Everything in a 3.5 kg walking character hangs on this deck, and either hip may carry the full weight. Coordinates are in mm from midway between the hips, x to the right as seen from the front, y rearward. Below, hip housings screw on at 38 mm squares round (±87,0); a servo with 54.5 x 20 mm ears, centred at (±87,10.1), and its 23 mm horn enter from above.

Screws from below hold display cradles (±87,-75/-52), display stops (±132,-78/-66), wall blocks (±161.5,-47/-29) and (±160.5,83/101), a battery tray (-19,62), (135,90), and board carriers (-47.5,-8.8), (7,-52), (-8,44), (59.5,16), (-126,-38), (-161,28), (-115,28), (-97,60/100), (-39,60/100). A speaker needs a 37 mm opening at (138,14) and a 33 mm square of M2.5 screws. The board carriers take 2.9 mm tapping screws; the other screws are 3.5 mm tapping screws. A lead bushing at (0,-8) fits a 16 mm hole in panels up to 6.4 mm. A 20 mm strap circles the 43 mm deep battery at (58,76). The computer's memory card, at (-50,-52), is reached from below. Room is 347 mm wide, from y -86.5 to 114; behind y 82.5 the rear hatch's flaps lie inside the side walls and leave 345 mm. Two a year.

With this many holes and only two plates a year, a flat sheet is the obvious form. I laser cut it from 6 mm plywood and drill the screw holes. Six millimetres also suits the bushing's 6.4 mm limit.

The outline is 342 x 193 mm, which leaves 2.5 mm at each side wall and 1.5 mm at the hatch's flaps. Each hip gets a 24 x 56.5 mm opening, so horn and servo can be fitted from above while the housing stays screwed on. Ten windows save mass, with at least 12 mm of wood between neighbours; one of them gives access to the memory card. The strap passes a slot in front of the battery and a notch in the rear edge.

The full weight on one hip gives 34 N x 87 mm = 3.0 N m. About 95 mm of wood remains on the narrowest loaded line, through the right hip's opening, so the stress is 6 x 3000 / (95 x 6²) = 5 MPa, which is low for plywood.

The model, in build123d:

```python
"""Pelvis plate."""

from collections import namedtuple
from build123d import *

BOX_W = 350
BOARD, PAPER = 1, 0.5
HIP_X = 87
SERVO_L = 40.4
SERVO_AXIS = 10.1
SERVO_EARS = 54.5
DISC_D = 23
HOUSING_SCREWS = 38
PLATE_W, PLATE_FRONT, PLATE_BACK, PLATE_T, PLATE_CORNER = 342, -86, 107, 6, 26
LEAD_Y = -8
LEAD_HOLE = 16
PLATE_WINDOWS = [(-47, -52, 52, 38), (47, -53, 52, 42), (128, -43, 40, 20), (-8, 22, 60, 20), (-138, 12, 28, 72),  # the first lies under the computer's memory card
                 (-128, 80, 40, 28), (-68, 80, 56, 26), (14, 76, 46, 34), (102, 76, 46, 34), (148, 56, 22, 22)]  # x, y, width, depth; 12 of wood or more lies between two
CLEAR = 4
SMALL_CLEAR = 3.2
TABLET_W = 250.6
GLASS_Y = -104
HOLDER_X = 87
TABLET_PLAY = 1.5
HOLDER_SCREWS, STOP_SCREWS, STOP_W = (29, 52), (26, 38), 12  # behind the glass
BLOCK_SCREWS = [(-12, -9), (-12, 9)]
BLOCK_Y = (-38, 92)
BATTERY = (138, 43, 17)
BATTERY_AT = (58, 76)
TRAY_SCREWS = [(-77, -14), (77, 14)]
STRAP_W = 20
STRAP_SLOT = 4.5
SUPPLY_AT = (-68, 80)
SUPPLY_HOLES = [(x, y) for x in (-34, 34) for y in (-20, 20)]
SUPPLY_LUGS = [(x, y) for x in (-29, 29) for y in (-20, 20)]  # its carrier is screwed down beside each post, against the pull of plugs and fuses
PI_AT = (-12, -52)
PI_HOLES = [(x, y) for x in (-39, 19) for y in (-24.5, 24.5)]
DRIVER_AT = (50, 16)
DRIVER_HOLES = [(x, y) for x in (-9.5, 9.5) for y in (-28, 28)]
BUCK_AT = (-138, 28)
BUCK_HOLES = [(x, y) for x in (-23, 23) for y in (-26.5, 26.5)]
SMALL_BUCK_AT = (-126, -38)
SMALL_BUCK_HOLES = [(-20, -8.5), (20, 8.5)]
RAIL_AT = (-8, 27)
RAIL_HOLES = [(x, y) for x in (-36, 36) for y in (-17, 17)]
SPEAKER_AT = (138, 14)
SPEAKER_CUT = 37
SPEAKER_PITCH = 33
SERVO_MID = SERVO_AXIS - SERVO_L / 2
HOUSING_HOLES = [(u * HOUSING_SCREWS / 2, v * HOUSING_SCREWS / 2) for u in (-1, 1) for v in (-1, 1)]
SPEAKER_HOLES = [(u * SPEAKER_PITCH / 2, v * SPEAKER_PITCH / 2) for u in (-1, 1) for v in (-1, 1)]
WALL_X = BOX_W / 2 - PAPER - BOARD
SIDES = (-1, 1)


def spots(at, pattern):
    return [(at[0] + x, at[1] + y) for x, y in pattern]


BLOCKS = [(side, side * (WALL_X - inset), y) for side in SIDES for y, inset in zip(BLOCK_Y, (0, BOARD))]  # the hatch's flaps lie on the rear ones
STOP_X = (TABLET_W + TABLET_PLAY + STOP_W) / 2
HIP_SCREWS = [spot for side in SIDES for spot in spots((side * HIP_X, 0), HOUSING_HOLES)]
UNDER_SCREWS = ([(side * HOLDER_X, GLASS_Y + y) for side in SIDES for y in HOLDER_SCREWS] + [(side * STOP_X, GLASS_Y + y) for side in SIDES for y in STOP_SCREWS]
                + [(x + side * u, y + v) for side, x, y in BLOCKS for u, v in BLOCK_SCREWS] + spots(BATTERY_AT, TRAY_SCREWS))


def midway(a, b):
    return (a[0] + b[0]) / 2, (a[1] + b[1]) / 2


Carrier = namedtuple("Carrier", "posts lugs bars pegs", defaults=[()])  # places on the plate; each bar is a line through some of them
PI_POSTS, RAIL_POSTS, DRIVER_POSTS = spots(PI_AT, PI_HOLES), spots(RAIL_AT, RAIL_HOLES), spots(DRIVER_AT, DRIVER_HOLES)
BUCK_POSTS, SMALL_POSTS, SUPPLY_POSTS = spots(BUCK_AT, BUCK_HOLES), spots(SMALL_BUCK_AT, SMALL_BUCK_HOLES), spots(SUPPLY_AT, SUPPLY_HOLES)
CONTROL = Carrier(PI_POSTS + RAIL_POSTS + DRIVER_POSTS[:2] + DRIVER_POSTS[3:],
                  [midway(PI_POSTS[1], RAIL_POSTS[0]), midway(*PI_POSTS[2:]), midway(*RAIL_POSTS[1::2]), midway(*DRIVER_POSTS[2:])],
                  [[*PI_POSTS[:2], *RAIL_POSTS[:2], DRIVER_POSTS[3], DRIVER_POSTS[2], DRIVER_POSTS[0], PI_POSTS[3], PI_POSTS[2], PI_POSTS[0]],
                   [RAIL_POSTS[3], RAIL_POSTS[2], DRIVER_POSTS[0]]],
                  DRIVER_POSTS[2:3])  # a peg where the bus header leaves no room for a screw's head
POWER = Carrier(BUCK_POSTS + SMALL_POSTS + SUPPLY_POSTS,
                [SMALL_BUCK_AT, midway(*BUCK_POSTS[:2]), midway(*BUCK_POSTS[2:]), *spots(SUPPLY_AT, SUPPLY_LUGS)],
                [SMALL_POSTS, [SMALL_BUCK_AT, BUCK_POSTS[2], *BUCK_POSTS[:2], BUCK_POSTS[3], *SUPPLY_POSTS[:2], SUPPLY_POSTS[3]], BUCK_POSTS[2:], SUPPLY_POSTS[::2]])

with BuildPart() as plate:
    with BuildSketch() as outline:
        with Locations((0, PLATE_FRONT)):
            Rectangle(PLATE_W, PLATE_BACK - PLATE_FRONT, align=(Align.CENTER, Align.MIN))
        chamfer(outline.vertices().group_by(Axis.Y)[0], PLATE_CORNER)
        fillet(outline.vertices(), 4)
        with Locations(*[(side * HIP_X, -SERVO_MID) for side in SIDES]):
            RectangleRounded(DISC_D + 1, SERVO_EARS + 2, 1, mode=Mode.SUBTRACT)
        with Locations((0, LEAD_Y)):
            Circle(LEAD_HOLE / 2, mode=Mode.SUBTRACT)
        for end, depth in zip(SIDES, (STRAP_SLOT, STRAP_W)):  # a slot and a notch for the battery's strap
            with Locations((BATTERY_AT[0], BATTERY_AT[1] + end * (BATTERY[1] + depth) / 2)):
                RectangleRounded(STRAP_W + 2, depth, 1, mode=Mode.SUBTRACT)
        for x, y, width, depth in PLATE_WINDOWS:
            with Locations((x, y)):
                RectangleRounded(width, depth, 4, mode=Mode.SUBTRACT)
        with Locations(SPEAKER_AT):
            Circle(SPEAKER_CUT / 2, mode=Mode.SUBTRACT)
        with Locations(*HIP_SCREWS, *UNDER_SCREWS):
            Circle(CLEAR / 2, mode=Mode.SUBTRACT)
        with Locations(*CONTROL.lugs, *POWER.lugs, *spots(SPEAKER_AT, SPEAKER_HOLES)):
            Circle(SMALL_CLEAR / 2, mode=Mode.SUBTRACT)
    extrude(amount=PLATE_T)

result = plate.part
```
